This member joins the four chassis rails at the back and carries the feet of the lift towers.

Datum: the robot's middle plane, the plane of the rail tops, and the towers' front faces. The rails take No. 8-32 screws at 139.7 and 215.9 mm each side of the middle, 6.4 and 19.1 mm behind the datum. The tower uprights have holes at 101.6 and 152.4 mm each side. The inner ones are screwed at 7.6 and 20.3 mm above the rails, the outer ones only at 20.3.

The rear wheels, of radius 50.8 mm, turn right in front, from 148 to 200 mm each side. Their axle lies 50.75 mm ahead of the datum and 12.7 mm below the rail tops. Keep 3 mm clear of them.

Lift and load weigh about 21 N. Separate brackets take most of the lift's moment. Parts may be 445 mm long at most. One per robot, 1,000 a year, for indoor use.

Screws are needed in two planes, one on the rails and one on the towers, so the part is an angle: 1.2 mm DC01 steel, punched on the turret, bent once and zinc plated. It is 444.5 mm long, 35 pitches, which reaches the outer rails.

Both legs are 26.65 mm wide and carry rows of square holes 7.6 and 20.3 mm from the corner, with a staggered row between. The first two rows meet the rail and tower holes.

The upright leg stands in front of the towers, with its face 1.2 mm ahead of the datum. There the wheels would pass less than 1 mm from the corner. From 143.75 mm outward the corner is therefore cut away, 3 mm deep and 16.25 mm high, which opens the gap to about 3.3 mm. The cut stops below the outer uprights' screw holes. Past 158.75 mm nothing needs the upright leg, so only the flat leg runs on to the outer rails.

The model, in CadQuery:

```python
"""Rear angle. Past the towers only its flat leg runs on, to the outer rails.

The origin is the outside corner at one end: 222.25 mm from the robot's middle plane, level with the rail tops
and 1.2 mm ahead of the towers' front faces. x runs along the angle, y to the rear and z up."""

import cadquery as cq

PITCH = 12.7
HOLE = 4.6  # square
SHEET = 1.2
STEEL_BEND = 0.6
EDGE = 7.6  # from an outside corner to the first row of holes
LEG = EDGE + 1.5 * PITCH  # of an angle
SEGMENT = 5  # holes from one cutting mark to the next
NOTCH = 2  # depth of the vee that marks it at an edge
MARK = 3  # width of the window that marks it in a bend
RAIL_HOLES = 35
CROSS_HOLES = 25
RAIL_END = RAIL_HOLES * PITCH / 2
ANGLE_LEG_X = CROSS_HOLES * PITCH / 2  # the rear angle's upright leg ends at the towers
WHEEL_ARCH = (11.5 * PITCH - HOLE / 2, 3, EDGE + (PITCH + HOLE) / 2)  # its corner is cut away from this distance off the middle outward, so deep and so high


def cutting_marks(holes):
    return [k * PITCH for k in range(SEGMENT, holes, SEGMENT)]


def bend_windows(holes, radius):
    """Pointed windows right through a bend that runs along x, with its outer corner on the axis."""
    reach = radius + SHEET
    outline = [(-MARK / 2, 0), (MARK / 2, 0), (MARK / 2, reach), (0, reach + MARK / 2), (-MARK / 2, reach)]
    window = (
        cq.Workplane("XY").polyline(outline).close().extrude(reach)
        .union(cq.Workplane("XZ").polyline(outline).close().extrude(-reach))
    )
    return [window.translate((x, 0, 0)) for x in cutting_marks(holes)]


def angle(holes):
    """2x2 steel angle along x, its legs toward +y and +z."""
    length = holes * PITCH

    def pattern(plane):
        return (
            cq.Workplane(plane)
            .pushPoints([(x, LEG) for x in (0, *cutting_marks(holes), length)])
            .polygon(4, 2 * NOTCH)
            .center(length / 2, EDGE + PITCH / 2)
            .rarray(PITCH, PITCH, holes, 2)
            .rect(HOLE, HOLE)
            .rarray(PITCH, PITCH, holes - 1, 1)
            .rect(HOLE, HOLE)
        )

    part = (
        cq.Workplane("YZ")
        .polyline([(0, 0), (LEG, 0), (LEG, SHEET), (SHEET, SHEET), (SHEET, LEG), (0, LEG)])
        .close()
        .extrude(length)
        .edges(cq.selectors.NearestToPointSelector((length / 2, SHEET, SHEET)))
        .fillet(STEEL_BEND)
        .edges("<Y and <Z")
        .fillet(STEEL_BEND + SHEET)
        .cut(pattern("XY").extrude(SHEET))
        .cut(pattern("XZ").extrude(-SHEET))
    )
    for window in bend_windows(holes, STEEL_BEND):
        part = part.cut(window)
    return part


start, deep, high = WHEEL_ARCH
result = angle(RAIL_HOLES)
for x, height in ((start, high), (ANGLE_LEG_X, LEG)):
    result = result.cut(
        cq.Workplane("XZ")
        .center(RAIL_END, height / 2)
        .rarray(RAIL_END + x, 1, 2, 1)
        .rect(RAIL_END - x, height)
        .extrude(-deep)
    )
```
